The front panel of a laboratory pump has a membrane keypad with a clear display window let into it. A thin facing sheet is wanted that covers the seam between them. Positions are across from the panel's centreline and up from its lower edge.

- Keypad: 248 × 98 mm with 5 mm corners, centred at (0, 61).
- Window: 145 × 27 mm, flush with the keypad, 0.2 mm gap all round, centred at (33.5, 91.5). The display behind it is 140.4 × 22.4 mm.
- Four soft keys: 13 × 10.5 mm, at 70.7 up and −19, 16, 51 and 86 across.
- 28 more keys: between −78.5 and 105.5 across, 23.2 and 60.8 up.
- Rocker switch: bezel 15 × 21 mm at (−107, 42).
- Keys stand 0.6 mm above the keypad and travel 0.3 mm. A finger must be able to press them fully.
- Wiped with water and ethanol.
- No money for cutting dies, at 400 a year.

A pressed key still stands 0.3 mm above the keypad, so the sheet may be no thicker than that. I take 0.25 mm polyester (PET), which stands wiping with water and ethanol. It is cut by a plotter's knife, as that needs no die, and glued on.

The outline follows the keypad. The display opening is 141 × 23 mm: it clears the display by 0.3 mm a side, yet laps 2 mm onto the window, so the seam lies under the sheet and liquid is kept out.

The soft keys get openings of their own, with 0.5 mm of play round each. The other 28 keys and the rocker share one opening of 235 × 42 mm. Separate holes would leave a grid of strips mostly 2 to 3 mm wide, which is slow to cut and hard to lay straight.

The narrowest strip left is just under 2 mm, between the soft keys and the large opening. The rim is at least 6.5 mm wide, which gives the glue a good hold.

The model, in FreeCAD:

```python
"""Overlay. Laps over keypad and display window, and seals the seam between them."""

import FreeCAD as App
import Part
from FreeCAD import Vector

OVERLAY, OVERLAY_V, OVERLAY_T = (248, 98), 61, 0.25
FIELD = (235, 42)
FIELD_V = 42
WINDOW = (141, 23)
WINDOW_AT = (33.5, 91.5)
KEY = (13, 10.5)
SOFT_KEYS = [(WINDOW_AT[0] + 35 * (i - 1.5), 70.7) for i in range(4)]


def rounded_plate(size, at, radius):
    """Plate of the overlay's thickness, centred on at, with rounded corners."""
    corner = Vector(at[0] - size[0] / 2, at[1] - size[1] / 2, 0)
    plate = Part.makeBox(size[0], size[1], OVERLAY_T, corner)
    uprights = [e for e in plate.Edges if e.BoundBox.ZLength > OVERLAY_T / 2]
    return plate.makeFillet(radius, uprights)


def key_outlines(places, play):
    size = (KEY[0] + 2 * play, KEY[1] + 2 * play)
    return [rounded_plate(size, at, 1.5 + play) for at in places]


overlay = rounded_plate(OVERLAY, (0, OVERLAY_V), 5)
openings = [
    rounded_plate(FIELD, (0, FIELD_V), 4),
    rounded_plate(WINDOW, WINDOW_AT, 2),
] + key_outlines(SOFT_KEYS, 0.5)
for opening in openings:
    overlay = overlay.cut(opening)

result = overlay
Part.show(result)
```
